Each rotor pod of a toy quadcopter has a spur gear turning under its deck. A cover must keep fingers and grass off it, let cooling air in to the motor, and come off for service.

Datum: rotor axis and the pod's flat underside; x outward along the arm, depth downward.
- Pod outline at the underside: ellipse 38.2 x 29.0 mm, centre at x −1.4.
- Short locating lips stand 0.7 mm down, 1.05 mm inside that outline.
- Pilot holes for 1.4 x 10 mm tapping screws at (14.5, 0) and (−12.7, ±7.2). They start 0.9 mm above the underside, in the pod's lid, which the same screws must pull down.
- Gear: 25.0 mm across, down to depth 3.2. Its hub, 4.2 mm across, ends at 4.7, and a 3.2 mm shaft head at 5.2.
- Pinion: 4 mm across at x −13.95, down to 4.1.
- No opening may pass a 5 mm probe.
- Knocks from hard landings. 400,000 a year.

This is the lowest part of the pod, so it takes knocks. It is a polypropylene moulding, which gives instead of cracking.

It is a shallow elliptical dish, 5.5 mm deep with 0.8 mm walls, flush with the pod's outline. The wall passes outside the locating lips with 0.25 mm to spare. The floor's inner face is at depth 4.7, level with the end of the gear's hub. A 4.9 mm hole there lets the hub turn free and takes the shaft's head.

Eight vents of 4.6 mm ring that hole, each too small for the probe. A slot of 7 x 3 mm under the pinion feeds air toward the motor.

Three bosses carry the screws up to the joint. From the outer floor to the lid's pilot holes is 6.4 mm, so a 10 mm screw has 3.6 mm of thread and clamps cover, deck and lid together. The bosses are 3.3 mm across at the joint, which leaves the gear's teeth about 0.3 mm at the nearest one.

CAD program (build123d, mm):

```python
"""Gear cover, placed as on the quadcopter: the rotor axis is at x = 110, the pod's underside at z = -6, and z points up."""

import functools
import math
from build123d import *

ARM = 110  # middle to rotor axis
WALL = 0.9
DRAFT, BOSS_DRAFT = 1, 0.75
ARM_FLOOR = -6
POD_U, POD_A, POD_B = 108.6, 19.3, 14.7
TIP_U = 124.5
COVER_FLOOR, COVER_ROUND, COVER_WALL, COVER_VENT = -11.5, 2, 0.8, 4.6  # the vents are too small for a child's finger
MODULE = 0.3
PINION_TEETH = 11
GEAR_TEETH = 82
MOTOR_U = ARM - MODULE * (PINION_TEETH + GEAR_TEETH) / 2
GEAR_HUB_D = 4.2
CLEAR_D = 1.7
POD_SCREWS = [(TIP_U, 0), (97.3, 7.2), (97.3, -7.2)]


def lean(height, angle=DRAFT):
    return abs(height) * math.tan(math.radians(angle))


def post(at, z0, z1, d, draft=DRAFT):
    """A round post or hole, d across at z0, that narrows toward z1."""
    base = Plane((*at, z0), z_dir=(0, 0, z1 - z0))
    if not draft:
        return Solid.make_cylinder(d / 2, abs(z1 - z0), base)
    return Solid.make_cone(d / 2, d / 2 - lean(z1 - z0, draft), abs(z1 - z0), base)


def bar(at, z0, z1, length, width, draft=DRAFT):
    """A rectangular rib or pocket that narrows from z0 toward z1."""
    def outline(z, less):
        a, b = length / 2 - less, width / 2 - less
        return Wire.make_polygon([(at[0] + i * a, at[1] + j * b, z) for i, j in ((-1, -1), (1, -1), (1, 1), (-1, 1))])
    return Solid.make_loft([outline(z0, 0), outline(z1, lean(z1 - z0, draft))], ruled=True)


def oval(z0, z1, inset, draft=2):
    """The pod's ellipse, inset at z0 and narrowing toward z1."""
    rings = [Wire([Edge.make_ellipse(POD_A - less, POD_B - less, Plane((POD_U, 0, z)))]) for z, less in ((z0, inset), (z1, inset + lean(z1 - z0, draft)))]
    return Solid.make_loft(rings, ruled=True)


@functools.cache
def make_gear_cover():
    flush = lean(ARM_FLOOR, 2)
    with BuildPart() as room:
        add(oval(ARM_FLOOR, COVER_FLOOR + COVER_WALL, flush + COVER_WALL))
        fillet(room.edges().sort_by(Axis.Z)[0], COVER_ROUND - COVER_WALL)
    with BuildPart() as part:
        add(oval(ARM_FLOOR, COVER_FLOOR, flush))
        fillet(part.edges().sort_by(Axis.Z)[0], COVER_ROUND)
        add(room.part, mode=Mode.SUBTRACT)
        add([post(at, ARM_FLOOR, COVER_FLOOR + 0.6, CLEAR_D + 1.6, -BOSS_DRAFT) for at in POD_SCREWS])
        add(bar((TIP_U + 1.7, 0), ARM_FLOOR - 0.8, COVER_FLOOR + 0.7, 1.4, 2.4, -BOSS_DRAFT))
        add([post(at, COVER_FLOOR - 1, ARM_FLOOR + 1, CLEAR_D - 0.1, -BOSS_DRAFT) for at in POD_SCREWS], mode=Mode.SUBTRACT)
        with BuildSketch(Plane.XY.offset(COVER_FLOOR - 1)):
            with Locations((ARM, 0)):
                Circle(GEAR_HUB_D / 2 + 0.35)
                with PolarLocations(7.6, 8, 22.5):
                    Circle(COVER_VENT / 2)
            with Locations((MOTOR_U, 0)):
                SlotOverall(7, 3, rotation=90)
        extrude(amount=WALL + 2, mode=Mode.SUBTRACT)
    return part.part


result = make_gear_cover()
```
